This strip is the adjustable side of a ball guide, let into the aluminium top plate of a microscope stage. Positions are from its guiding face, front end and top.

- Two wire tracks, 185 mm long from the front end, are glued into the corners of a groove 3.5 mm high and 1.47 mm deep, centred 3.8 mm down. A ball contact carries up to 38 N.
- It rests on a ledge 8.5 mm down. The recess is 190.5 mm long, with a 5.5 mm radius in its rear outer corner.
- A wall stands 9 mm behind the guiding face. Its top lies 2.7 mm down and runs out to the plate's edge at 12.5 mm; it must be covered flush.
- Four M3 screws rise 4.7 mm above the ledge, 4.5 mm behind the face, at 13, 68, 123 and 178 mm.
- Four screws through the wall, 5.5 mm down, push the strip toward the balls.
- A scale, 91.5 x 8 x 0.8 mm, lies flush at the front, along the guiding edge.
- 2,000 a year.

The strip has to slide sideways for adjustment and still look like part of the plate, so I give it two widths. The body is 7.5 mm wide, which leaves 1.5 mm to the wall for movement. Above it a 2.2 mm brow reaches out 12.5 mm to the plate's edge and clears the wall's top by 0.5 mm. The body starts 5 mm after the brow's rear end, so it stays out of the recess's round corner.

I mill it from extruded 6061 flat and anodise it black. The track groove runs out at the body's ends, so a slotting cutter can pass straight through.

The M3 threads are 5.5 mm deep in 6.4 mm holes. Under the 0.8 mm scale seat that leaves 8.5 - 6.4 - 0.8 = 1.3 mm of metal above the full bore. The point of a 2.5 mm, 118° tap drill goes 0.75 mm deeper, so 0.55 mm is left at its tip, and the hole stays closed. The seat is 0.2 mm wider than the scale, for the glue.

CAD program (CadQuery, mm):

```python
"""X rail, placed as in the stage: its guiding face lies at x = -81 and looks toward +x,
its front end at y = 140 and its top at z = 0."""

import cadquery as cq
from math import sqrt

LIFT = 0.2  # the moving bar, which this rail guides, stands so far above the plate
COARSE = {1.6: 0.35, 2: 0.4, 2.5: 0.45, 3: 0.5, 4: 0.7, 5: 0.8}
EDGE = 0.3
SEAT_PLAY = 0.2
LEFT = -93.5
LOBE = 140
LEDGE = -8.5
ISLAND_Y = (-73.5, -50.5)
BALL_D = 3
GAP = 1
RACE_LEG = 1.6
X_RACE_L = 185
GROOVE_H = 3.5
GROOVE_END_R = 6
GROOVE_FLOOR = BALL_D / sqrt(2) + RACE_LEG - GROOVE_H / 2  # from the middle of the gap
GROOVE_DEPTH = GROOVE_FLOOR - GAP / 2
BAR_X = -70
BAR_W = 20
BAR_T = 8
CHANNEL = (BAR_X - BAR_W / 2 - GAP, BAR_X + BAR_W / 2 + GAP)
X_RACE_Y, X_RACE_Z = LOBE - X_RACE_L / 2, LIFT - BAR_T / 2
X_RAIL_Y = (ISLAND_Y[1] + 0.3, LOBE)
X_RAIL_W, X_RAIL_BROW, X_RAIL_SHORT = 7.5, 2.2, 5  # the rail's body under its brow
X_RAIL_SCREWS, X_RAIL_TAP = [(-85.5, -38 + 55 * i) for i in range(4)], (5.5, 6.4)
SCALE_T = 0.8
X_SCALE_ZERO, X_SCALE = 52, (-3.5, 88, 8)  # from, to, width


def block(x0, x1, y0, y1, z0, z1, r):
    """A block with rounded upright edges."""
    return (
        cq.Workplane("XY", origin=(x0, y0, z0))
        .box(x1 - x0, y1 - y0, z1 - z0, centered=False)
        .edges("|Z")
        .fillet(r)
    )


def blind_threads(points, d, face, depths):
    """Threads upward from a face, and the tap drill's holes beyond them."""
    plane = cq.Workplane("XY", origin=(0, 0, face))
    threads = plane.pushPoints(points).circle(d / 2).extrude(depths[0])
    drill = plane.pushPoints(points).circle((d - COARSE[d]) / 2).extrude(depths[1])
    return threads.union(drill)


# The brow that covers the lip, the body under it, and the seat of the scale
brow = block(LEFT, CHANNEL[0], *X_RAIL_Y, -X_RAIL_BROW, 0, 1).faces(">Z").chamfer(EDGE)
body = block(CHANNEL[0] - X_RAIL_W, CHANNEL[0], X_RAIL_Y[0] + X_RAIL_SHORT, LOBE, LEDGE, -X_RAIL_BROW, 1)
seat = block(CHANNEL[0] - X_SCALE[2] - SEAT_PLAY, BAR_X,
             X_SCALE_ZERO + X_SCALE[0] - SEAT_PLAY, LOBE + 5, -SCALE_T, 1, 1.7)

# The groove for two races
race_groove = (
    cq.Workplane("XY", origin=(CHANNEL[0] - GROOVE_DEPTH + GROOVE_END_R, X_RACE_Y, X_RACE_Z))
    .slot2D(X_RACE_L + 2 * GROOVE_END_R, 2 * GROOVE_END_R, 90)
    .extrude(GROOVE_H / 2, both=True)
)

result = (
    brow.union(body)
    .cut(seat)
    .cut(race_groove)
    .cut(blind_threads(X_RAIL_SCREWS, 3, LEDGE, X_RAIL_TAP))
)
```
